A servo lies inside a survey drone's wing, and its arm works a rod below the wing. This part closes the opening under it.

- Datum: the servo's output axis; x aft, y outward, z up.
- Opening in the lower skin: x -20 to 34, y -45 to 10, corner radius 5 mm, with a 4 mm ledge inside, its face 1 mm within the outer surface. The skin's outer face lies about 8 mm below the axis and curves gently.
- Posts: pilot holes for 2.2 mm tapping screws at (-15, -39) and (29, 4), their faces 3.8 mm inside the outer surface.
- Arm: 2 mm thick, about 6 mm wide where it crosses the skin, pointing down and swinging ±20° fore and aft.
- Load: light air pressure only, about 400 Pa.
- It must come off for servo service.
- 100 a year, outdoors in dry weather.

About 400 Pa on a cover of 53 x 54 mm is little more than 1 N, so a 0.9 mm shell with two screws is enough. They stand in opposite corners and hold it across its diagonal.

The cover follows the wing's curve and lies flush over the ledge, 0.1 mm clear of it, with a 0.4 mm gap at the edge. Under each screw a 7 mm boss reaches the post, so tightening doesn't bend the shell. The heads sink into 4.6 mm counterbores.

At the skin the arm moves 8 x tan 20° = 3 mm each way and is about 3 mm wide to each side. A slot 20 mm long leaves more than 3 mm at both ends. At 5 mm wide it leaves 1.5 mm beside the arm. The slot is closed, so for service the rod is first unpinned from the arm; the cover then comes off over the arm's end.

Sintered PA12 gives curve, bosses and slot without a mould. The piece is then filled and painted like the surface round it.

The part in build123d (millimetres):

```python
"""Right aileron servo cover, drawn in its place on the aircraft: x aft from the nose, y to the right wing, z up from the ground.
The servo's output axis, the brief's datum, lies at (628.6, 637.1, 277); the brief's x and y are turned 2.6 degrees about z, from x toward y."""

import math
from bisect import bisect
from functools import cache
from build123d import *

COVER_WALL = 0.9
FLAP_WALL = 0.8
RIB = 1.2
END_RIB = 2
WING_WALL = (0.9, 0.1)
GAP, LEDGE, BOND, GLUE, RIM = 0.4, 4, 0.1, 0.15, 0.09  # round a cover, under its edge, in a bonded seat, under a formed skin, between its rim and the plane that it parts on
PLATE = 2
MAGNET = (10, 3)
HATCH_SLOT = 2
WING_Z, WING = 278, ((116, 433, 745), (495, 475, 758), (1141, 546, 695))
WING_FOIL = (0.11, 0.025, 0.026)
EDGE = 1
TIP_EDGE = 6
WING_ROOT, WING_KINK, WING_END = (row[0] for row in WING)
WING_PARTING, SPIGOT, NOSE_BEAD = 0.0225, 12, 0.8  # fall of the plane between the skins; a tip's reach into them; room for glue in the leading edge
WINGLET = (108, 60, 34, 632, 704, 10, 22)  # bend radius, cant, straight end; leading edge, trailing edge and thickness at the tip; length of its round end
AILERON = dict(start=(697, WING_KINK, 277), end=(668, WING_END, 277), span=(10, 644), lugs=(50, 230, 420, 600), horn=145, wire=(40, 656), throw=20)
WIRE = 2
LUG = 6
COVE = 0.7
COVE_LIP = 2.3
RAIL_WEB = 1
LINK = 62
SERVO_LUGS = ((-11.5, -14), (25.5, -14))
SERVO_COVER, SERVO_COVER_SCREWS = (-20, 34, -45, 10), ((-15, -39), (29, 4))
X, Y, Z = Vector(1, 0, 0), Vector(0, 1, 0), Vector(0, 0, 1)
CUT = Mode.SUBTRACT


def slab(x0, x1, y0, y1, z0, z1):
    return Solid.make_box(abs(x1 - x0), abs(y1 - y0), abs(z1 - z0), Plane((min(x0, x1), min(y0, y1), min(z0, z1))))


def rod(at, way, d, start, end):
    """A cylinder on the line through at, from start to end along way."""
    way = Vector(way).normalized()
    return Solid.make_cylinder(d / 2, abs(end - start), Plane(Vector(at) + way * min(start, end), z_dir=way))


def pad(x0, x1, y0, y1, z0, z1, radius, grow=0):
    """An upright prism with round corners."""
    with BuildPart() as prism:
        with BuildSketch(Plane.XY.offset(min(z0, z1))):
            with Locations(((x0 + x1) / 2, (y0 + y1) / 2)):
                RectangleRounded(x1 - x0 + 2 * grow, y1 - y0 + 2 * grow, max(radius + grow, 1))
        extrude(amount=abs(z1 - z0))
    return prism.part


def oval(plane, length, width, start, end):
    return Solid.extrude(Face(Wire([Edge.make_ellipse(length / 2, width / 2, plane.offset(start))])), plane.z_dir * (end - start))


def plan_prism(corners):
    """An outline seen from above, drawn through the whole aircraft."""
    return Solid.extrude(Face(Wire.make_polygon([(x, y, -50) for x, y in corners])), Z * 450)


def slot(plane, length, width, start, end):
    with BuildPart() as prism:
        with BuildSketch(plane.offset(start)):
            SlotOverall(length, width)
        extrude(amount=end - start)
    return prism.part


def facing(at, way):
    return Location(Plane(at, z_dir=way))


def way_of(place, axis=Z):
    return (place * Pos(axis)).position - place.position


def foil_half(s, chord, shape):
    return 5 * shape[0] * chord * (0.2969 * math.sqrt(s) - 0.126 * s - 0.3516 * s ** 2 + 0.2843 * s ** 3 - 0.1036 * s ** 4) + (*shape, EDGE)[3] / 2 * s


def foil_mean(s, chord, shape):
    return chord * s * (4 * shape[1] * (1 - s) - shape[2])


def foil_point(v, chord, shape, inset=0):
    """Aft and up from the nose; v runs from -1 at the trailing edge below to 1 above."""
    at = lambda v: Vector(chord * v * v, foil_mean(v * v, chord, shape) + math.copysign(foil_half(v * v, chord, shape), v))
    way = (at(v + 0.02) - at(v - 0.02)).normalized()
    return at(v) + Vector(way.Y, -way.X) * inset


def foil_reach(chord, shape, inset):
    """The v at which the room inside ends."""
    low, high = 0.35, 1
    for _ in range(24 if inset else 0):
        middle = (low + high) / 2
        low, high = (middle, high) if foil_half(middle, chord, shape) > inset + 0.4 else (low, middle)
    return math.sqrt(high)


def foil(origin, up, lead, trail, shape, inset=0, relief=0):
    """A four-digit aerofoil through origin, with its thickness along up; with inset, the room inside it. Its nose is set back by relief."""
    reach = foil_reach(trail - lead, shape, inset)
    points = [Vector(origin) + X * (lead + p.X + relief * max(1 - (k / 3) ** 2, 0)) + up * p.Y for k in range(-10, 11) for p in [foil_point(reach * k / 10, trail - lead, shape, inset)]]
    return Wire([Edge.make_spline(points, parameters=list(range(21))), Edge.make_line(points[-1], points[0])])


def edges_at(plan, y):
    """Leading and trailing edge of a wing or tail at y."""
    k = min(max(bisect([r[0] for r in plan], y) - 1, 0), len(plan) - 2)
    f = (y - plan[k][0]) / (plan[k + 1][0] - plan[k][0])
    return [a + f * (b - a) for a, b in zip(plan[k][1:], plan[k + 1][1:])]


class Panel:
    """A tapered lifting surface along y, with its leading edge at height z, and an upturned tip with a round end."""

    def __init__(self, plan, shape, z, tip, root, wall, parting=0):
        self.plan, self.shape, self.z, self.tip, self.root, self.end, self.wall, self.inside = plan, shape, z, tip, root, plan[-1][0], wall[0], sum(wall)
        nose, tip_nose = (Vector(lead, y, z) for y, lead, _ in (plan[0], plan[-1]))
        aft = Vector(1, 0, -parting)
        self.parting = Location(Plane(nose, aft, aft.cross(tip_nose - nose)))

    def height(self, x, y, side=0):
        lead, trail = edges_at(self.plan, y)
        s, chord = (x - lead) / (trail - lead), trail - lead
        return self.z + foil_mean(s, chord, self.shape) + side * foil_half(s, chord, self.shape)

    def station(self, y, inset=0, relief=0):
        return foil((0, y, self.z), Z, *edges_at(self.plan, y), self.shape, inset, relief)

    def tip_station(self, run, inset=0):
        """The section that lies so far along the tip."""
        radius, cant, straight, tip_lead, tip_trail, tip_thick, dome = self.tip
        (y0, lead0, trail0), (y, lead, trail) = self.plan[-2:]
        bend = radius * math.radians(cant)
        whole, thick = bend + straight, self.shape[0] * (trail - lead)
        f, turn, beyond = run / whole, min(run, bend) / radius, max(run - bend, 0)
        sweep, taper = (lead - lead0) / (y - y0) * whole, (trail - trail0) / (y - y0) * whole
        lead, trail = lead + sweep * f + (tip_lead - lead - sweep) * f ** 2.4, trail + taper * f + (tip_trail - trail - taper) * f ** 2
        closing = lambda length: 1 - math.sqrt(1 - (0.97 * max(1 - (whole - run) / length, 0)) ** 2)
        corner, full = (trail - lead) / 2 * closing(dome), 1 - closing(tip_thick / 2)
        lead, trail, thick, edge = lead + corner, trail - corner, (thick + (tip_thick - thick) * f) * full, EDGE if inset else (EDGE + (TIP_EDGE - EDGE) * f ** 4) * full
        origin = (0, y + radius * math.sin(turn) + beyond * math.cos(turn), self.z + radius * (1 - math.cos(turn)) + beyond * math.sin(turn))
        return foil(origin, Vector(0, -math.sin(turn), math.cos(turn)), lead, trail, (thick / (trail - lead), *(v * (1 - f * f) for v in self.shape[1:]), edge), inset)

    @cache
    def skin(self, y0, y1, inset=0, relief=0):
        kinks = [row[0] for row in self.plan[1:-1] if y0 < row[0] < y1]
        return Solid.make_loft([self.station(y, inset, relief) for y in (y0, *kinks, y1)], ruled=True)

    def lining(self, y0, y1, more=0):
        """The room that ribs and fittings are bonded in; it clears the bead of glue in the leading edge."""
        return self.skin(y0, y1, self.inside + more, NOSE_BEAD)

    def tip_skin(self, inset=0):
        """The room inside ends short of the round end."""
        radius, cant, straight, *_, dome = self.tip
        plain = radius * math.radians(cant) + straight - dome
        count = round(plain / 12)
        runs = [plain * k / count for k in range(count + 1)] + [plain + dome * math.sin(k * math.pi / 14) for k in range(1, 8) if not inset]
        return Solid.make_loft([self.tip_station(run, inset * 1.15) for run in runs])

    def tip_piece(self, aft, collars=(), holes=()):
        """The hollow tip, with a spigot that lies between the skins as far back as aft."""
        x = (edges_at(self.plan, self.end)[0] + aft) / 2
        with BuildPart() as room:
            add(self.tip_skin(FLAP_WALL))
            cut_each([slab(0, 1500, self.end - 1, self.end + END_RIB, -50, 400)], collars)
        with BuildPart() as tip:
            add(self.tip_skin())
            add(room.part, mode=CUT)
            add(self.lining(self.end - SPIGOT, self.end + 1) & slab(0, aft, 0, 1200, -50, 400))
            cut_each([oval(Plane((x, self.end, self.height(x, self.end)), X, Y), 1.7 * (aft - x), 1.15 * (self.height(x, self.end, 1) - self.height(x, self.end)), -SPIGOT - 1, END_RIB + 1)], holes)
        return tip.part

    def flat(self, x, y, side):
        """A point of the upper (1) or lower (-1) skin, seen square to the plane on which the two are bonded."""
        return (self.parting.inverse() * Pos(x, y, self.height(x, y, side))).position

    def window(self, side, x0, x1, y0, y1, radius, grow=0, place=Location()):
        """An opening's outline in that plane."""
        middle = (place * Pos((x0 + x1) / 2, (y0 + y1) / 2)).position
        with BuildSketch() as outline:
            with Locations(tuple(self.flat(middle.X, middle.Y, side))[:2]):
                RectangleRounded(x1 - x0 + 2 * grow, y1 - y0 + 2 * grow, radius + grow, place.orientation.Z)
        return outline.sketch.face()

    def form(self, inset=0):
        """What the skins' tools are hollowed to; with inset, the room inside the skins."""
        return self.parting.inverse() * self.skin(self.root - 20 - inset, self.end + 20 + inset, inset)

    @cache
    def sheet(self, side, edge):
        """A skin, trimmed to its rear edge."""
        corners = [tuple(self.flat(x, y, side))[:2] for x, y in edge]
        root, end = corners[0][1] + BOND, corners[-1][1] - BOND
        with BuildPart() as sheet:
            add(plan_prism([(-10, root), (corners[0][0], root), *corners[1:-1], (corners[-1][0], end), (-10, end)]) & slab(-20, 400, -20, 1200, side * RIM, side * 40))
            add(self.form(), mode=Mode.INTERSECT)
            add(self.form(self.wall), mode=CUT)
        return sheet.part

    def pierced(self, side, edge, windows, holes):
        """The skin with its windows, and its holes (x, y, diameter)."""
        with BuildPart() as sheet:
            add(self.sheet(side, edge))
            cut_each([Solid.extrude(window, Z * side * 40) for window in windows] + [rod(self.flat(x, y, side), Z, d, -6, 6) for x, y, d in holes])
        return sheet.part

    def plate_rib(self, y, aft, spar):
        """A flat rib whose outer face lies at y: x aft, y up. It ends at aft; spar is the x, z and diameter of the tube that passes it, or None."""
        lead, trail = edges_at(self.plan, y)
        reach = math.sqrt((aft - lead) / (trail - lead))
        points = [Vector(lead + NOSE_BEAD * max(1 - (k / 6) ** 2, 0), self.z) + foil_point(reach * math.copysign((abs(k) / 16) ** 1.3, k), trail - lead, self.shape, self.wall + GLUE) for k in range(-16, 17)]
        marks = [(lead, 16), *([(spar[0], spar[2])] if spar else []), (aft, 0)]
        with BuildPart() as rib:
            with BuildSketch():
                with BuildLine():
                    for k in range(0, 32, 2):
                        ThreePointArc(*points[k:k + 3])
                    Line(points[-1], points[0])
                make_face()
                if spar:
                    with Locations(spar[:2]):
                        Circle(spar[2] / 2 + 2 * BOND, mode=CUT)
                for (a, before), (b, after) in zip(marks, marks[1:]):
                    a, b = a + before / 2 + 6, b - after / 2 - 6
                    high = 2 * min(self.height(x, y, 1) - self.height(x, y) for x in (a + 4, b - 4)) - 8
                    if high > 6.5 and b - a > high + 2:
                        ends = [Vector(x, self.height(x, y)) for x in (a + high / 2, b - high / 2)]
                        SlotCenterPoint((ends[0] + ends[1]) / 2, ends[1], math.floor(high), mode=CUT)
            extrude(amount=PLATE)
        return rib.part

    def rib(self, y, thick, posts, aft):
        """A rib's plate, with oval windows between the posts (x, width) that pass through it."""
        lead = edges_at(self.plan, y)[0]
        marks = [(lead, 10), *sorted(posts), (aft, 10)]
        spans = [(a + w / 2 + 2, b - v / 2 - 2) for (a, w), (b, v) in zip(marks, marks[1:])]
        with BuildPart() as plate:
            add(slab(lead - 30, lead + 340, y - thick / 2, y + thick / 2, self.z - 30, self.z + 30))
            for a, b in spans:
                x = (a + b) / 2
                high = 1.25 * (self.height(x, y, 1) - self.height(x, y))
                if b - a > 9:
                    add(oval(Plane((x, y, self.height(x, y)), X, Y), b - a, min(high, b - a - 1), -thick, thick), mode=CUT)
        return plate.part


wing = Panel(WING, WING_FOIL, WING_Z, WINGLET, WING_ROOT, WING_WALL, WING_PARTING)


class Cover:
    """A flush cover on a ledge. skin(inset) is the body that it lies in and outline(grow) its edge; each screw is the place where the cover's boss meets its post, with z outward.
    The last screws, as many as slotted says, stand in slots along x."""

    def __init__(self, skin, wall, outline, screws=(), fixing="tapping", slotted=0):
        self.skin, self.wall, self.outline, self.screws, self.slotted = skin, wall, outline, screws, slotted
        self.boss, self.clear, self.head, self.pilot, self.deep = {"tapping": (7, 2.4, 4.6, 1.7, 6), "insert": (11, 3.4, 6.2, 4, 7.5), "magnet": (MAGNET[0] + 3, 0, 0, MAGNET[0] + BOND, MAGNET[1])}[fixing]
        self.heads = [s * Pos(0, 0, 1.5) for s in screws]

    def round(self, d, start, end):
        return [rod(s.position, way_of(s), d, start, end) for s in self.screws]

    def screw_ways(self, d, start, end):
        plain = len(self.screws) - self.slotted
        return self.round(d, start, end)[:plain] + [slot(Plane(s.position, X, way_of(s)), d + HATCH_SLOT, d, start, end) for s in self.screws[plain:]]

    def frame(self):
        """What the frame under the skin gains: the ledge and the posts."""
        return [self.outline(3.5) - self.skin(self.wall + 1.3), *self.round(self.boss + 3.4, -self.deep - 1, 20)]

    def opening(self):
        """What it loses."""
        window = self.outline(-LEDGE).cut(*self.round(self.boss + 3, -40, 40)) if self.screws else self.outline(-LEDGE)
        return [[window], self.round(self.boss + 0.6, 0, 20) + self.round(self.pilot, -self.deep, 1)]

    def lid(self, lugs=(), holes=()):
        with BuildPart() as room:
            add(self.skin(self.wall))
            add([*self.round(self.boss, 0, 20), *lugs], mode=CUT)
        with BuildPart() as lid:
            add(self.outline(-GAP).fuse(*lugs) if lugs else self.outline(-GAP))
            add(self.skin(0), mode=Mode.INTERSECT)
            add(room.part, mode=CUT)
            add([*(self.screw_ways(self.clear, -1, 2) + self.screw_ways(self.head, 1.5, 20) if self.head else self.round(self.pilot, -1, self.deep)), *holes], mode=CUT)
        return lid.part


def cut_each(*groups):
    for tools in groups:
        if tools:
            add(list(tools), mode=CUT)


class Flap:
    """A round-nosed control surface on a panel. Its own y runs along the hinge, and x aft."""

    def __init__(self, panel, start, end, span, lugs, horn, wire, throw):
        self.panel, self.span, self.lugs, self.horn, self.wire, self.throw = panel, span, lugs, horn, wire, throw
        along = (Vector(end) - Vector(start)).normalized()
        self.place = Location(Plane(start, along.cross(Z), Z))
        self.servo = self.place * Pos(-LINK, horn, 0)

    def sizes(self, y):
        """Nose radius, chord and height of the trailing edge."""
        at, aft, chord = (self.place * Pos(0, y)).position, way_of(self.place, X), 0
        for _ in range(4):
            edge = at + aft * chord
            chord = (edges_at(self.panel.plan, edge.Y)[1] - at.X) / aft.X
        return self.panel.height(at.X, at.Y, 1) - self.panel.height(at.X, at.Y), chord, self.panel.height(edge.X - 0.01, edge.Y) - at.Z

    def profile(self, y, inset):
        (r, chord, drop), (r1, chord1, drop1) = self.sizes(self.span[0]), self.sizes(self.span[1])
        f = (y - self.span[0]) / (self.span[1] - self.span[0])
        r, chord, drop = r + f * (r1 - r), chord + f * (chord1 - chord), drop + f * (drop1 - drop)
        used = 1 - (inset / (r - EDGE / 2) if inset else 0)
        point = lambda x, z: Vector(x, y, z)
        upper, lower = (point(chord * used, drop * used + s * EDGE / 2) for s in (1, -1))
        r -= inset
        return Wire([Edge.make_three_point_arc(point(0, -r), point(-r, 0), point(0, r)), Edge.make_line(point(0, r), upper), Edge.make_line(upper, lower), Edge.make_line(lower, point(0, -r))])

    def cove(self, grow=0):
        """The room that the surface swings in."""
        wires = []
        for y in (self.span[0] - 1 - grow, self.span[1] + 1 + grow):
            r = self.sizes(y)[0] + COVE + grow
            lip, point = Vector(-math.sqrt(r * r - (r - COVE_LIP) ** 2), 0, r - COVE_LIP), lambda x, z: Vector(x, y, z)
            corners = [point(lip.X, lip.Z), point(lip.X, 30), point(120, 30), point(120, -30), point(lip.X, -30), point(lip.X, -lip.Z)]
            wires.append(Wire([Edge.make_three_point_arc(corners[-1], point(-r, 0), corners[0]), *(Edge.make_line(a, b) for a, b in zip(corners, corners[1:]))]))
        return self.place * Solid.make_loft(wires, ruled=True)

    def lug_radius(self, y):
        return max(0.6 * self.sizes(y)[0], 2.6)

    def cove_with_lugs(self):
        lugs = []
        for y in self.lugs:
            r = self.lug_radius(y)
            root = [slab(-20, x, y - LUG / 2, y + LUG / 2, -z, z) for x, z in ((0, r - 0.3), (-r - 0.2, 31))]
            lugs.append(self.place * rod((0, y, 0), Y, 2 * r, -LUG / 2, LUG / 2).fuse(*root))
        return self.cove().cut(*lugs)

    def hinge_x(self, y):
        at, along = self.place.position, way_of(self.place, Y)
        return at.X + along.X / along.Y * (y - at.Y)

    def rail_x(self, y):
        """The front of the hinge rail."""
        return self.hinge_x(y) - self.panel.height(self.hinge_x(y), y, 1) + self.panel.height(self.hinge_x(y), y) - COVE - RAIL_WEB

    def rail(self):
        """The block behind the skins' edge from which the cove is cut."""
        return plan_prism([(x, y) for y, way in ((self.place.position.Y, 1), (self.panel.end, -1)) for x in (self.rail_x(y), self.hinge_x(y) + 6)[::way]])

    def wire_hole(self, d, start, end):
        return self.place * rod((0, 0, 0), Y, d, start, end)

    def surface(self, y0, y1, solid=(), holes=()):
        inside = [y for y in self.lugs if y0 < y < y1]
        with BuildPart() as room:
            add(Solid.make_loft([self.profile(y, FLAP_WALL) for y in (y0 + RIB, y1 - RIB)], ruled=True))
            add([slab(-20, self.lug_radius(y) + 2, y - LUG / 2 - 2.5, y + LUG / 2 + 2.5, -20, 20) for y in inside], mode=CUT)
            cut_each(solid, [slab(-20, 24, self.horn - 3, self.horn + 3, -20, 20)] * (y0 < self.horn < y1))
        with BuildPart() as surface:
            add(Solid.make_loft([self.profile(y, 0) for y in (y0, y1)], ruled=True))
            add(room.part, mode=CUT)
            add([slab(-20, self.lug_radius(y) + 0.8, y - LUG / 2 - 0.3, y + LUG / 2 + 0.3, -20, 20) for y in inside], mode=CUT)
            add(rod((0, 0, 0), Y, WIRE + 0.3, y0 - 1, y1 + 1), mode=CUT)
            cut_each(holes, [slab(HORN_FOOT[0] - BOND, HORN_FOOT[1] + BOND, self.horn - PLATE / 2 - BOND, self.horn + PLATE / 2 + BOND, -20, HORN_FOOT[2])] * (y0 < self.horn < y1))
            add([oval(Plane((self.sizes(y)[1] * 0.36, y, self.sizes(y)[2] * 0.36), X, Y), 8, self.sizes(y)[0] * 0.7, -2, 2) for y in (y0, y1) if y in self.span], mode=CUT)  # powder ways
        return surface.part

    def cover(self, skin):
        screws = [self.servo * Pos(x, y) for x, y in SERVO_COVER_SCREWS]
        screws = [facing((p.position.X, p.position.Y, self.panel.height(p.position.X, p.position.Y, -1) + 3.8), -Z) for p in screws]
        return Cover(skin, COVER_WALL, lambda grow: self.servo * pad(*SERVO_COVER, -25, -2, 5, grow), screws)

    def cover_window(self):
        return self.panel.window(-1, *SERVO_COVER, 5, place=self.servo)

    def servo_posts(self):
        """Each hangs from a wall that stands on the cover's ledge; the rear wall runs on to the rail."""
        (front, y), (rear, _) = SERVO_LUGS
        tools = [*(rod((x, y, 0), Z, 6, 1, 25) for x, y in SERVO_LUGS), slab(front - 6, front, y - 2, y + 2, 1, 25), slab(rear, rear + 6, y - 2, y + 2, 1, 25),
                 slab(front - 7, front - 5, y - 4, y + 4, -25, 25), slab(rear + 5, rear + 7, y - 4, y + 4, -25, 25), slab(rear + 6, LINK, y - RIB, y + RIB, -25, 25)]
        return [self.servo * tool for tool in tools]

    def servo_pilots(self):
        return [self.servo * rod((x, y, 0), Z, 1.7, 0, 6.3) for x, y in SERVO_LUGS]

    def arm_slot(self):
        return [self.servo * pad(-10, 10, -2.5, 2.5, -25, 0, 2)]


HORN_FOOT = (4, 20, 2)  # from, to and top of the horn's foot in the surface
aileron = Flap(wing, **AILERON)
aileron_cover = aileron.cover(lambda inset: wing.skin(570, 670, inset))


@cache
def make_right_aileron_servo_cover():
    return aileron_cover.lid(holes=aileron.arm_slot())


result = make_right_aileron_servo_cover()
```
